Two equal springs press a heat sink down on a pluggable module. The datum is the spring's seat on the sink.

- Seat: a cut 4 mm wide right across the sink's fins, which are 17.2 mm wide overall and rise 1.2 mm over the seat on either side of the cut.
- Ceiling: a flat steel plate, 2.1 mm over the seat when no module is in. Side walls are 18.65 mm apart.
- A module lifts the seat by 0.2 to 0.4 mm; 0.5 mm is the most it can rise.
- Both springs together: 25 to 40 N with a module in.
- 100 insertions without a set that matters; −40 to 85 °C.
- No fastening to either neighbour; put in with the sink, which slides in 0.85 mm higher than it sits.
- 400,000 a year, two to a receptacle.

With 2.1 mm of height and 18 mm of width, a bowed leaf fits where a coil doesn't. It is stainless spring steel 301, 0.35 thick and 3.8 wide, so it has 0.1 at each side in its cut. The cut and the ceiling trap it.

The flat middle, 5 long, lies on the fins. Two wings of 6.6 rise to the ceiling and stop 0.2 short of the walls.

For the pair, 4EI / (a³/3 + a²b/2) with a = 6.6 and b = 5 gives 51 N/mm. The wings are formed 3.2° higher than they sit, which preloads them by 0.37. The force is then 29 N at a lift of 0.2 and 39 N at 0.4, close to the upper limit, so it must be tested.

Bending stress is about 840 MPa at 0.4 and 945 MPa at full lift. It peaks once at about 1,330 MPa, as the sink slides in 0.85 higher than it sits, hence hard spring strip. The die overbends the wings for springback.

The model, in CadQuery:

```python
"""Inner sink spring. A leaf whose middle lies on the heat sink; its wings bear on the ceiling.

Drawn as it sits with no module in; the free wings stand 3.2 degrees higher.
"""

import math

import cadquery as cq

PORT_H = 8.8
PORT_PITCH = 16
T = 0.25
FLOORS = (T, T + PORT_PITCH)
DECKS = (FLOORS[0] + PORT_H + T / 2, FLOORS[1] - T / 2)  # middle planes of the plate under the sink and of the ceiling
INNER_Z = DECKS[0] + T / 2
SEAT_H = 4.6
CLIP_R = 1.4
LEAF_T, LEAF_W, LEAF_FLAT, LEAF_SPAN = 0.35, 3.8, 5, 18.2

tip = DECKS[1] - T / 2 - INNER_Z - SEAT_H - LEAF_T / 2
slope = math.atan2(tip - LEAF_T / 2, (LEAF_SPAN - LEAF_FLAT) / 2)
miter = LEAF_T / 2 * math.tan(slope / 2)
end_y, end_z = LEAF_T / 2 * math.sin(slope), LEAF_T / 2 * math.cos(slope)

# The +y half of the section, from the underside round the tip to the top
half = [
    (LEAF_FLAT / 2 + miter, 0),
    (LEAF_SPAN / 2 + end_y, tip - end_z),
    (LEAF_SPAN / 2 - end_y, tip + end_z),
    (LEAF_FLAT / 2 - miter, LEAF_T),
]

leaf = (
    cq.Workplane("YZ")
    .polyline(half + [(-y, z) for y, z in reversed(half)])
    .close()
    .extrude(LEAF_W / 2, both=True)
)

# Bends: CLIP_R inside, on the top; one thickness more on the underside
leaf = leaf.edges("|X").filter(lambda e: abs(e.Center().z - LEAF_T) < 1e-4).fillet(CLIP_R)
leaf = leaf.edges("|X").filter(lambda e: abs(e.Center().z) < 1e-4).fillet(CLIP_R + LEAF_T)

result = leaf
```
